The large gear of a hoist's second reduction turns the output shaft with 427 N m at about 115 rpm, in oil, for 1,600 hours at full load. It meshes with a 14-tooth pinion of module 2, 15 degree right-hand helix and +0.35 shift, at a centre distance of 82.82 mm; the ratio must be 4.71. Measure heights from the lower bearing's face. The pinion's teeth reach from 23 to 54.5 mm, and the upper bearing begins at 56 mm. The lower bearing's inner ring is 53 mm across; the upper one's is 40 mm, in an outer ring that is open to 52 mm. On the pinion's shaft a 90 mm gear turns between 3 and 23 mm. The output shaft is 38 mm, with a parallel key 10 x 8 x 45. We build 600 hoists a year with one such gear each.

The ratio asks for 66 teeth. With a shift of -0.35 against the pinion's +0.35 the centre distance stays at 82.82 mm, and the helix takes the opposite hand.

On the 136.7 mm pitch circle the torque is a force of 427 / 0.0683 = 6,250 N. I give the teeth 28 mm of face, from 26 to 54 mm, within the pinion's own width. 16MnCr5 is turned, broached and hobbed soft, then case-hardened for hard flanks on a tough core. The bore is ground afterwards, as hardening moves it.

The hub fills all 56 mm between the bearings and so spaces their inner rings without loose sleeves. It is 62 mm across, since the neighbouring gear leaves a radius of only 38 mm. At the lower bearing it steps down to 52 mm, to touch the inner ring alone. The bore is pressed on the shaft, which helps the key.

The part in CadQuery (millimetres):

```python
"""Second wheel. Heights count from the middle of the hoist's drum: the lower bearing's face is at z = 217."""

from math import acos, atan, cos, degrees, pi, radians, sin, tan
import cadquery as cq

LEAD_IN = 0.5
HELIX, BACKLASH = 15, 0.06  # backlash as a share of the module
SECOND_M = 2
SECOND_Z = (14, 66)
GEAR_SHIFT = 0.35
SECOND_WHEEL_Z = (243, 271)
LOW_SEAT = 217
HIGH_SEAT = 273
OUTPUT_SEAT = 38
OUTPUT_KEY = (10, 8, 45)


def polar(r, angle):
    return (r * cos(radians(angle)), r * sin(radians(angle)))


def keyway_reach(d, key):
    return d / 2 + key[1] * 0.4 + 0.2


def tip_d(m, z, shift=0, helix=0):
    return m * z / cos(radians(helix)) + 2 * m * (1 + shift)


def flank(m, z, shift, helix, thinner, low, high):
    """(radius, angle from the tooth's middle) along a 20 degree involute flank."""
    r = m * z / 2 / cos(radians(helix))
    alpha = atan(tan(radians(20)) / cos(radians(helix)))
    base = r * cos(alpha)
    half = (pi / 2 + 2 * shift * tan(radians(20))) / z - thinner / 2 / r + tan(alpha) - alpha
    rows = []
    for k in range(6):
        q = low + (high - low) * k / 5
        a = acos(min(base / q, 1))
        rows.append((q, degrees(half - tan(a) + a)))
    return rows


def toothed(z, rows):
    """A gear's outline from the rows of one flank; the first tooth points along +x."""
    (root, root_a), tip = rows[0], rows[-1][0]
    section = cq.Workplane("XY")
    for k in range(z):
        middle = 360 * k / z
        up = [polar(r, middle - a) for r, a in rows]
        down = [polar(r, middle + a) for r, a in reversed(rows)]
        section = (
            section.spline(up)
            .threePointArc(polar(tip, middle), down[0])
            .spline(down)
            .threePointArc(polar(root, 360 * (k + 0.5) / z), polar(root, 360 * (k + 1) / z - root_a))
        )
    return section.close()


def teeth(m, z, span, shift, helix, mesh_z):
    """Helical teeth between two heights; at mesh_z the first tooth points along +x."""
    top = tip_d(m, z, shift, helix) / 2
    twist = 360 / helix_lead(m, z, helix)
    height = span[1] - span[0]
    return (
        toothed(z, flank(m, z, shift, helix, BACKLASH * m, top - 2.25 * m, top))
        .twistExtrude(height, twist * height)
        .rotate((0, 0, 0), (0, 0, 1), twist * (span[0] - mesh_z))
        .translate((0, 0, span[0]))
    )


def helix_lead(m, z, helix):
    return pi * m * z / sin(radians(helix))


SECOND_MESH = sum(SECOND_WHEEL_Z) / 2

# (radius, height) corners of the hub, with its lead-in chamfers
bore = OUTPUT_SEAT / 2
hub = (
    cq.Workplane("XZ")
    .polyline([
        (bore + LEAD_IN, LOW_SEAT),
        (26 - LEAD_IN, LOW_SEAT),
        (26, LOW_SEAT + LEAD_IN),
        (26, LOW_SEAT + 1.5),
        (31 - LEAD_IN, LOW_SEAT + 1.5),
        (31, LOW_SEAT + 1.5 + LEAD_IN),
        (31, SECOND_WHEEL_Z[0]),
        (38, SECOND_WHEEL_Z[0]),
        (38, SECOND_WHEEL_Z[1]),
        (24, SECOND_WHEEL_Z[1]),
        (24, HIGH_SEAT - LEAD_IN),
        (24 - LEAD_IN, HIGH_SEAT),
        (bore + LEAD_IN, HIGH_SEAT),
        (bore, HIGH_SEAT - LEAD_IN),
        (bore, LOW_SEAT + LEAD_IN),
    ])
    .close()
    .revolve(360, (0, 0, 0), (0, 1, 0))
)

keyway = cq.Workplane("XY").box(
    keyway_reach(OUTPUT_SEAT, OUTPUT_KEY), OUTPUT_KEY[0], 1000, centered=(False, True, True)
)

wheel = (
    teeth(SECOND_M, SECOND_Z[1], SECOND_WHEEL_Z, -GEAR_SHIFT, -HELIX, SECOND_MESH)
    .cut(cq.Workplane("XY").circle(66 / 2).extrude(HIGH_SEAT))
    .union(hub)
    .cut(keyway)
)

result = wheel
```
